Please design the chassis of a 22 g indoor quadcopter, 200,000 a year. Origin on the floor at mid-craft, y forward, all in mm.

Motors: upright 6 x 15 cans at (±23, ±23), lower end z 3; leads leave there for sockets at (±12.6, ±2.75) under the board. Propellers: 31 across, above z 18.4; guard their tips all round. Board: underside z 18.5, holes at (0, 19), (±18, 0), (0, -17) for 1.4 x 5 screws. Its tail socket, 7.4 x 5.8 at (0, -21.6), hangs down and takes 15 N both ways at every flight. Cell: up to 17.5 x 27.5 x 7.3, slid in from the tail below the board, released by finger. Canopy: tabs, inner faces x ±21.44 at z 14, slots 1.9 wide from z 13.9 to 17.6; feet at (0, 24) and (±4.2, -25.4), z 18.

It must survive 1 m falls. Tooling allows side actions only under 60 mm.

Guarding four 31 mm propellers makes this piece about 82 mm wide, so side actions are out and every feature must open up or down. I injection mould it in polypropylene, which is light and takes falls.

Each duct is a 0.76 mm wall with a rounded lip, its bore about 0.75 mm clear of the tips. Three struts carry a cup with a 5.91 mm seat that grips the 6 mm can. A window in the cup lets the leads out, and a channel under the inner strut guides them.

Thin webs join the ducts and carry four posts with 1.1 mm pilot holes. The tail socket sits 4.6 mm behind the tail post, so its 15 N, levered about the side posts, load that post with 15 x 21.6 / 17 = 19 N. Its web is therefore 4.2 mm deep below the deck, with a flat gusset on top.

The cell slides through two hoops, 17.9 mm wide inside, up to a stop. Behind it a strap ends in a springy tongue with a 2 mm barb. The barb's catching face overhangs by 0.15 mm; this small undercut is the exception to opening up or down, and slips off the core as the tongue bends. Two side ribs end at x ±22, which is 0.56 mm past the canopy tabs' inner faces, and catch in their slots.

The model, in FreeCAD:

```python
"""Frame."""

import FreeCAD as App
import Part
from FreeCAD import Vector
from math import radians, sqrt, tan

ARM = 23                                    # each motor stands this far out in x and y
DRAFT, RIB_DRAFT, SHUT = 1, 0.6, 3          # degrees: walls, ribs, faces where the mould shuts on itself
DUCT_FOOT, LIP_Z = 16, 20.7                 # heights above the floor
BORE_R, DUCT_WALL, LIP_R, BEAD_R, FLARE = 16.2, 0.76, 17.9, 0.8, 1
STRUT_W, STRUT_H, STRUT_END_W, STRUT_END_L = 1.9, 1, 2.4, 1.5
KEEL_W, KEEL_DEPTH, KEEL_END = 1, 1.6, 13           # under each slim strut
INNER_ANGLE, INNER_W, INNER_H = 240, 2.9, 0.85      # the wide strut of the front right duct points this way
CHANNEL_W, CHANNEL_DEPTHS = 1.3, (2.0, 0.7)         # lead channel under it, at cup and duct
PINCH_AT, PINCH_D, PINCH_GAP = 10.5, 0.8, 0.9       # two pips in the channel grip the pair of leads
EYE_AT, EYE_L = 5.4, 2.6                            # opening over the leads
HOOK_AT, HOOK_L, HOOK_OUT, HOOK_T, HOOK_DROP = 8.2, 1.8, 1.3, 0.8, 1.3
MARK_AT, MARK_DS, MARK_DEPTH = 13.8, (1.8, 1.2), 0.12   # ejector pads
MOTOR_D = 6
MOTOR_Z = 3
CUP_R, CUP_TOP, CUP_GRIP, CUP_LEAD_IN, LEDGE = 3.9, 17.1, 0.09, 0.3, 0.5
CUP_DRAFT, GRIP_L, GRIP_ARC, GRIP_RIB_D, RIB_CRUSH = 0.7, 1.5, 50, 1, 0.05
FOOT_FLAT_R, FOOT_T = 1, 0.8
WINDOW_TOP, WINDOW_W, WINDOW_IN, WINDOW_SPLAY = 13, 3, 2.1, 35
DECK_Z, STUB_R, WELL_HALF = 18, 18.2, 26.5          # the webs are cut down to DECK_Z outside STUB_R
WEB_T, WEB_FOOT, WEB_RAKE = 1.05, 16.2, 18
NOSE_WEB_Y, STOP_Y, TAIL_WEB_Y, SIDE_WEB_X = 24, 18, -25.4, 20.5
POSTS = [(0, 19), (18, 0), (0, -17), (-18, 0)]      # the tail post stands nearer, so the board fits one way only
POST_D, POST_FOOT, PILOT_D = 3, 13.8, 1.1
GUSSET_L, GUSSET_W, GUSSET_T = 14, 2.9, 0.8         # flat gusset on top of the tail post's web
PEG_W, PEG_Z, PEG_END, PEG_LAND, PEG_HOOK = 1.7, 14, 22, 0.6, 20    # barbs for the canopy's tabs; PEG_HOOK: degrees of the catching face
CELL = (17, 27, 7)                                  # pouch cell 701725, and 2 mm for its protection board
HEADROOM = 0.5
CELL_PLAY = 0.6
BAY_Z = 3.6                                         # top of the bay's floor
BAY_HALF, BAY_L, BAY_WALL, BAY_LEAD_IN, FLOOR_T = 9.1, 22, 0.9, 0.4, 1.4
HOOP_YS, HOOP_W, HOOP_R = (-1, 7), 3.8, 0.6
SILL_L, SILL_Z, ROOF_TAIL = 19, 13.2, -10           # the bay's walls are cut down between the ducts
STRAP_W, STOP_T = 9.5, 1.2                          # the strap under the cell: its stop at the nose, its catch at the tail
CATCH_H, CATCH_LAND, CATCH_LEAD_IN, CATCH_UNDERCUT = 2, 0.6, 30, 0.15       # a fingernail presses the catch down with about 4 N
RIDGE_AT, RIDGE_L, RIDGE_SQUEEZE = 2.5, 3.2, 0.25   # ahead of the catch, a ridge on the tongue presses the cell against the roof; drawn free
BOARD_Z = 18.5
SCREW_D = 1.4
FIN_X = 21.8
TAB_T = 0.9
TAB_ROOT = 21.7
TAB_SPLAY = 4
ORIGIN, UP = Vector(0, 0, 0), Vector(0, 0, 1)


def lean(height, angle):
    return abs(height) * tan(radians(angle))


def polygon_face(points):
    return Part.Face(Part.makePolygon([*points, points[0]]))


def lofted(lower, upper):
    """A solid with ruled sides between two polygons."""
    return Part.makeLoft([Part.makePolygon([*points, points[0]]) for points in (lower, upper)], True, True)


def drafted(length, width, z_wide, z_narrow, angles, at=(0, 0)):
    """A block that narrows from z_wide to z_narrow; angles: the draft of its ends and of its sides."""
    less_x, less_y = (2 * lean(z_wide - z_narrow, a) for a in angles)

    def rectangle(size_x, size_y, z):
        return [Vector(at[0] + i * size_x / 2, at[1] + j * size_y / 2, z) for i, j in ((-1, -1), (1, -1), (1, 1), (-1, 1))]

    return lofted(rectangle(length, width, z_wide), rectangle(length - less_x, width - less_y, z_narrow))


def tapered(points, z, height, angle):
    """A prism on counterclockwise (x, y) corners; its sides lean inward by the angle."""
    inset = lean(height, angle)
    base = [Vector(x, y, z) for x, y in points]
    end = []
    for before, corner, after in zip(base[-1:] + base[:-1], base, base[1:] + base[:1]):
        a = (corner - before).normalize()
        b = (after - corner).normalize()
        inward = Vector(-a.y - b.y, a.x + b.x, 0)
        end.append(corner + inward * (inset / (1 + a.dot(b))) + Vector(0, 0, height))
    return lofted(base, end)


def xz(points):
    return [Vector(x, 0, z) for x, z in points]


def along_x(points, half):
    """A prism on (y, z) corners that reaches this far to each side."""
    return polygon_face([Vector(-half, y, z) for y, z in points]).extrude(Vector(2 * half, 0, 0))


def along_y(points, half):
    """A prism on (x, z) corners that reaches this far to each side."""
    return polygon_face([Vector(x, -half, z) for x, z in points]).extrude(Vector(0, 2 * half, 0))


def turned(points):
    """A solid of revolution about z from its (radius, height) corners."""
    return polygon_face(xz(points)).revolve(ORIGIN, UP, 360)


def radius_arc(start, end, radius):
    """An arc between two (radius, height) points that bulges to the left of its way."""
    start, end = xz([start, end])
    chord = end - start
    sagitta = radius - sqrt(radius ** 2 - (chord.Length / 2) ** 2)
    middle = (start + end) * 0.5 + Vector(-chord.z, 0, chord.x).normalize() * sagitta
    return Part.Arc(start, middle, end).toShape()


def turned_edges(edges):
    return Part.Face(Part.Wire(edges)).revolve(ORIGIN, UP, 360)


def about_z(shape, angle):
    return shape.rotated(ORIGIN, UP, angle)


def cut_below(shape, start, end):
    """What is left of a shape above the line through two (x, z) points."""
    slope = (end[1] - start[1]) / (end[0] - start[0])
    left, right = (start[1] + slope * (x - start[0]) for x in (0, ARM))
    return shape.cut(along_y([(0, 0), (ARM, 0), (ARM, right), (0, left)], ARM))


def in_four(shape):
    """A shape drawn about the front right motor's axis, with the inner strut along x, at all four motors."""
    front_right = about_z(shape, INNER_ANGLE).translated(Vector(ARM, ARM, 0))
    front_left = about_z(shape.mirror(ORIGIN, Vector(1, 0, 0)), -INNER_ANGLE).translated(Vector(-ARM, ARM, 0))
    return [front_right, front_left, about_z(front_left, 180), about_z(front_right, 180)]


SEAT_R = (MOTOR_D - CUP_GRIP) / 2
WALL_MID_R = BORE_R + DUCT_WALL / 2


def cup_room():
    """The seat of a 6 mm can, with its lead-in and ledge, and the hollow of the foot.
    The wall has draft; the can is gripped over the ledge, by a straight crush rib up each leg, and by two pads in the collar."""
    mouth = SEAT_R + lean(CUP_TOP - MOTOR_Z - GRIP_L, CUP_DRAFT)
    outline = Part.makePolygon(xz([
        (FOOT_FLAT_R, FOOT_T), (0, FOOT_T), (0, CUP_TOP), (mouth + CUP_LEAD_IN / 2, CUP_TOP), (mouth, CUP_TOP - CUP_LEAD_IN),
        (SEAT_R, MOTOR_Z + GRIP_L), (SEAT_R, MOTOR_Z), (SEAT_R - LEDGE, MOTOR_Z)]))
    room = turned_edges([*outline.Edges, radius_arc((SEAT_R - LEDGE, MOTOR_Z), (FOOT_FLAT_R, FOOT_T), SEAT_R)])
    pad = polygon_face(xz([(SEAT_R, WINDOW_TOP), (CUP_R, WINDOW_TOP), (CUP_R, CUP_TOP + 2), (SEAT_R, WINDOW_TOP + GRIP_L)]))
    pad = pad.revolve(ORIGIN, UP, GRIP_ARC)
    grips = [about_z(pad, angle - GRIP_ARC / 2) for angle in (0, 180)]
    rib_top = CUP_TOP - 2 * CUP_LEAD_IN
    rib = turned([(0, MOTOR_Z), (GRIP_RIB_D / 2, MOTOR_Z), (GRIP_RIB_D / 2, rib_top - GRIP_RIB_D), (0, rib_top)])
    for side in (1, -1):
        grips.append(rib.translated(Vector(0, side * ((MOTOR_D + GRIP_RIB_D) / 2 - RIB_CRUSH), 0)))
    return room.cut(grips)


def cup_windows():
    """Two windows below the collar; the leads and their plug leave through the inner one."""
    spread = lean(WINDOW_TOP + 1, SHUT)
    near, far = WINDOW_IN - spread, 2 * CUP_R
    narrow = WINDOW_W / 2 + lean(spread, 45 - WINDOW_SPLAY / 2)
    wide = narrow + lean(far - near, WINDOW_SPLAY)
    window = tapered([(near, -narrow), (far, -wide), (far, wide), (near, narrow)], -1, WINDOW_TOP + 1, SHUT)
    return [window, about_z(window, 180)]


def duct():
    """One duct with its struts and motor cup; the inner strut lies along x."""
    rise = lean(LIP_Z - DUCT_FOOT, DRAFT)
    # cup
    low = (CUP_R - lean(DUCT_FOOT - MOTOR_Z, DRAFT), MOTOR_Z)
    outline = Part.makePolygon(xz([
        (FOOT_FLAT_R, 0), (0, 0), (0, CUP_TOP), (CUP_R - lean(CUP_TOP - DUCT_FOOT, DRAFT), CUP_TOP), (CUP_R, DUCT_FOOT), low]))
    cup = turned_edges([*outline.Edges, radius_arc(low, (FOOT_FLAT_R, 0), MOTOR_Z + 0.1)])
    # two slim struts that widen at the duct
    half = [(SEAT_R, STRUT_W / 2), (BORE_R - STRUT_END_L, STRUT_W / 2), (WALL_MID_R, STRUT_END_W / 2)]
    strut = tapered([(x, -y) for x, y in half] + half[::-1], DUCT_FOOT, STRUT_H, SHUT)
    keel = drafted(KEEL_END - SEAT_R, KEEL_W, DUCT_FOOT, DUCT_FOOT - KEEL_DEPTH, (DRAFT, DRAFT), ((KEEL_END + SEAT_R) / 2, 0))
    keel = cut_below(keel, (CUP_R, DUCT_FOOT - KEEL_DEPTH), (KEEL_END, DUCT_FOOT - 0.2))
    parts = [about_z(shape, angle) for angle in (120, 240) for shape in (strut, keel)]
    # inner strut: a channel for the leads that is open below, and a hook beside it
    span, middle = WALL_MID_R - SEAT_R, (WALL_MID_R + SEAT_R) / 2
    parts.append(drafted(span, INNER_W, DUCT_FOOT, DUCT_FOOT + INNER_H, (DRAFT, DRAFT), (middle, 0)))
    rib_t = (INNER_W - CHANNEL_W) / 2
    for side in (1, -1):
        rib = drafted(span, rib_t, DUCT_FOOT, DUCT_FOOT - CHANNEL_DEPTHS[0], (DRAFT, DRAFT), (middle, side * (INNER_W - rib_t) / 2))
        pip = Part.makeCylinder(PINCH_D / 2, CHANNEL_DEPTHS[0],
                                Vector(PINCH_AT, side * (PINCH_GAP + PINCH_D) / 2, DUCT_FOOT - CHANNEL_DEPTHS[0]))
        parts.append(cut_below(rib.fuse(pip), (CUP_R, DUCT_FOOT - CHANNEL_DEPTHS[0]), (BORE_R, DUCT_FOOT - CHANNEL_DEPTHS[1])))
    parts.append(drafted(HOOK_L, HOOK_OUT + rib_t, DUCT_FOOT, DUCT_FOOT + INNER_H, (DRAFT, DRAFT), (HOOK_AT, (INNER_W + HOOK_OUT - rib_t) / 2)))
    parts.append(drafted(HOOK_L, HOOK_T, DUCT_FOOT, DUCT_FOOT - HOOK_DROP, (DRAFT, DRAFT), (HOOK_AT, (INNER_W - HOOK_T) / 2 + HOOK_OUT)))
    eye = drafted(EYE_L, CHANNEL_W, DUCT_FOOT + INNER_H, DUCT_FOOT, (SHUT, SHUT), (EYE_AT, 0))
    # ring with its rounded lip
    neck = (BORE_R + DUCT_WALL + lean(LIP_Z - FLARE - DUCT_FOOT, DRAFT), LIP_Z - FLARE)
    outline = Part.makePolygon(xz([(BORE_R + rise, LIP_Z), (BORE_R, DUCT_FOOT), (BORE_R + DUCT_WALL, DUCT_FOOT), neck]))
    bead = Part.Arc(*xz([(LIP_R, LIP_Z), (LIP_R - BEAD_R, LIP_Z + BEAD_R), (BORE_R + rise, LIP_Z)])).toShape()
    parts.append(turned_edges([*outline.Edges, radius_arc(neck, (LIP_R, LIP_Z), 2 * FLARE), bead]))
    pod = cup.multiFuse(parts).removeSplitter()
    pod = pod.cut(eye).cut([cup_room(), *cup_windows()])
    # ejector pads
    marks = [Part.makeCylinder(MARK_DS[0] / 2, 2 * MARK_DEPTH, Vector(MARK_AT, 0, DUCT_FOOT + INNER_H - MARK_DEPTH))]
    mark = Part.makeCylinder(MARK_DS[1] / 2, 2 * MARK_DEPTH, Vector(MARK_AT, 0, DUCT_FOOT + STRUT_H - MARK_DEPTH))
    marks += [about_z(mark, angle) for angle in (120, 240)]
    return pod.cut(marks)


FLOOR_Z, CELL_Z = BAY_Z - FLOOR_T, BAY_Z + HEADROOM
ROOF_Z = CELL_Z + CELL[2]
BAY_ROOF = ROOF_Z + BAY_WALL


def stop_face(z):
    """Where the stop's inner face is at this height."""
    return STOP_Y + WEB_T / 2 - STOP_T - lean(LIP_Z - z, RIB_DRAFT)


CATCH_Y = stop_face(BAY_Z) - CELL_PLAY - CELL[1]
CATCH_TIP = CATCH_Y - CATCH_LAND - CATCH_H / tan(radians(CATCH_LEAD_IN))


def bay_body(wall, floor):
    """The battery bay, or the outside of its hoops."""
    top, bottom = BAY_HALF + wall, BAY_HALF + wall - lean(DECK_Z - floor, RIB_DRAFT)
    body = along_y([(-bottom, floor), (bottom, floor), (top, DECK_Z), (-top, DECK_Z)], BAY_L)
    low_edges = [e for e in body.Edges if e.BoundBox.ZMax < floor + 0.01 and e.BoundBox.YLength > BAY_L]
    return body.makeFillet(HOOP_R + wall, low_edges)


def hoop_slices(wall, floor):
    """The bay, or the bay with its wall, over the width of each hoop."""
    body = bay_body(wall, floor)
    return [body.common(drafted(4 * BAY_HALF, HOOP_W, BAY_ROOF, 0, (0, SHUT), (0, y))) for y in HOOP_YS]


def hoop_lead_ins():
    """What bevels the hoops' inner edges on the side from which the cell comes."""
    bevels = []
    for side in (1, -1):
        for y in HOOP_YS:
            squares = []
            for z in (FLOOR_Z, ROOF_Z):
                centre = Vector(side * (BAY_HALF - lean(DECK_Z - z, RIB_DRAFT)), y - HOOP_W / 2 + lean(BAY_ROOF - z, SHUT), z)
                squares.append([centre + Vector(i * BAY_LEAD_IN, j * BAY_LEAD_IN, 0) for i, j in ((1, 0), (0, 1), (-1, 0), (0, -1))])
            bevels.append(lofted(*squares))
    return bevels


def strap_width():
    """It grows upward, where the mould shuts on itself."""
    return drafted(STRAP_W + 2 * lean(DECK_Z - BAY_Z, SHUT), 2 * ARM, DECK_Z, 0, (SHUT, 0))


def over_strap():
    """The room through which the core comes down on the strap."""
    room = along_x([(CATCH_TIP, BAY_Z), (stop_face(BAY_Z), BAY_Z), (stop_face(DECK_Z), DECK_Z),
                    (CATCH_TIP - lean(DECK_Z - BAY_Z, SHUT), DECK_Z)], STRAP_W)
    return room.common(strap_width())


def battery_strap():
    """It comes down as the cell's stop, runs back through both hoops, and ends as a tongue with the barb behind the cell."""
    crest, ridge = BAY_Z + CATCH_H, CATCH_Y + RIDGE_AT
    start, top, end = (Vector(-STRAP_W, y, z) for y, z in (
        (ridge - RIDGE_L / 2, BAY_Z), (ridge, CELL_Z + RIDGE_SQUEEZE), (ridge + RIDGE_L / 2, BAY_Z)))
    corners = [(stop_face(BAY_Z), BAY_Z), (stop_face(DECK_Z), DECK_Z), (stop_face(DECK_Z) + STOP_T, DECK_Z), (stop_face(BAY_Z) + STOP_T, BAY_Z),
               (stop_face(BAY_Z), FLOOR_Z), (CATCH_TIP, FLOOR_Z), (CATCH_TIP, BAY_Z), (CATCH_Y - CATCH_LAND, crest), (CATCH_Y, crest),
               (CATCH_Y - CATCH_UNDERCUT, BAY_Z)]
    outline = Part.makePolygon([end, *(Vector(-STRAP_W, y, z) for y, z in corners), start])
    profile = Part.Face(Part.Wire([Part.Arc(start, top, end).toShape(), *outline.Edges]))
    return profile.extrude(Vector(2 * STRAP_W, 0, 0)).common(strap_width())


def frame_well():
    """The room between the ducts that is open from above: for board and battery."""
    well = drafted(2 * WELL_HALF, 2 * WELL_HALF, LIP_Z, DECK_Z, (SHUT, SHUT))
    well = well.cut([Part.makeCone(STUB_R + lean(LIP_Z - DECK_Z, SHUT), STUB_R, LIP_Z - DECK_Z, Vector(x, y, DECK_Z))
                     for x in (-ARM, ARM) for y in (-ARM, ARM)])
    return well.multiFuse([
        drafted(2 * BAY_HALF, BAY_L, DECK_Z, BAY_ROOF, (RIB_DRAFT, SHUT)),
        drafted(2 * BAY_HALF + 3 * BAY_WALL, SILL_L, DECK_Z, SILL_Z, (SHUT, WEB_RAKE)),
        *hoop_slices(0, BAY_Z), over_strap()]).removeSplitter()


def pilot_hole():
    """For a 1.4 mm thread-forming screw."""
    return turned([(0, POST_FOOT), (PILOT_D / 2 - lean(BOARD_Z - POST_FOOT, RIB_DRAFT), POST_FOOT), (PILOT_D / 2, BOARD_Z - CUP_LEAD_IN), (SCREW_D / 2, BOARD_Z), (0, BOARD_Z)])


def canopy_peg():
    """A rib from the right post through the side web. Its ramp spreads the canopy's tab by 0.55 mm, which then catches underneath."""
    post, web = POSTS[1][0], SIDE_WEB_X + WEB_T / 2
    tip = PEG_Z + lean(PEG_END - tab_inside(PEG_Z), PEG_HOOK)
    peg = along_y([(post, PEG_Z), (tab_inside(PEG_Z), PEG_Z), (PEG_END, tip), (PEG_END, PEG_Z + PEG_LAND), (web, DECK_Z), (post, DECK_Z)], PEG_W)
    return peg.common(drafted(4 * ARM, PEG_W, DECK_Z, POST_FOOT, (0, SHUT)))


def make_frame():
    ribs = (RIB_DRAFT, RIB_DRAFT)
    # webs from duct to duct; the one ahead of the battery carries its stop
    walls = [drafted(ARM, WEB_T, LIP_Z, foot, ribs, (0, y))
             for y, foot in ((NOSE_WEB_Y, WEB_FOOT), (STOP_Y, ROOF_Z), (POSTS[2][1], POST_FOOT), (TAIL_WEB_Y, WEB_FOOT))]
    # the tail post takes the push and pull on the battery's plug: its web is as deep as the post, and has a gusset
    gusset = tapered([(-GUSSET_L / 2, 0), (0, -GUSSET_W / 2), (GUSSET_L / 2, 0), (0, GUSSET_W / 2)], DECK_Z, -GUSSET_T, DRAFT)
    walls.append(gusset.translated(Vector(*POSTS[2], 0)))
    for side in (1, -1):
        walls.append(drafted(WEB_T, ARM, LIP_Z, WEB_FOOT, ribs, (side * SIDE_WEB_X, 0)))
        # side wall of the bay
        outside, wall = BAY_HALF + BAY_WALL + lean(LIP_Z - DECK_Z, RIB_DRAFT), BAY_WALL + 0.25
        walls.append(drafted(wall, 1.3 * ARM, LIP_Z, ROOF_Z, ribs, (side * (outside - wall / 2), 0)))
    walls += hoop_slices(BAY_WALL, FLOOR_Z)
    # the bay's roof, with a lead-in; the well leaves a ledge of it on each side, which keeps the cell from lifting over the catch
    walls.append(along_x([(ROOF_TAIL, BAY_ROOF), (ROOF_TAIL, ROOF_Z + BAY_LEAD_IN), (ROOF_TAIL + BAY_LEAD_IN / lean(1, CATCH_LEAD_IN), ROOF_Z),
                          (HOOP_YS[1], ROOF_Z), (HOOP_YS[1], BAY_ROOF)], BAY_HALF))
    frame = walls[0].multiFuse(walls[1:]).removeSplitter()
    # the webs end in the ducts' walls and rake back below them
    bore = turned([(0, ROOF_Z), (WALL_MID_R + lean(DUCT_FOOT - ROOF_Z, WEB_RAKE), ROOF_Z), (WALL_MID_R, DUCT_FOOT), (WALL_MID_R, LIP_Z), (0, LIP_Z)])
    frame = frame.cut([*in_four(bore), frame_well()])
    frame = frame.cut(hoop_lead_ins())
    peg = canopy_peg()
    # board posts
    post = turned([(0, POST_FOOT), (POST_D / 2 - lean(DECK_Z - POST_FOOT, DRAFT), POST_FOOT), (POST_D / 2, DECK_Z),
                   (POST_D / 2 - lean(BOARD_Z - DECK_Z, SHUT), BOARD_Z), (0, BOARD_Z)])
    pilot = pilot_hole()
    frame = frame.multiFuse([battery_strap(), peg, about_z(peg, 180), *(post.translated(Vector(x, y, 0)) for x, y in POSTS)]).removeSplitter()
    frame = frame.cut([pilot.translated(Vector(x, y, 0)) for x, y in POSTS])
    return frame.multiFuse(in_four(duct())).removeSplitter()


def tab_inside(z):
    """Where its inner face is at this height."""
    return FIN_X - TAB_T + lean(TAB_ROOT - z, TAB_SPLAY)


result = make_frame()
Part.show(result)
```
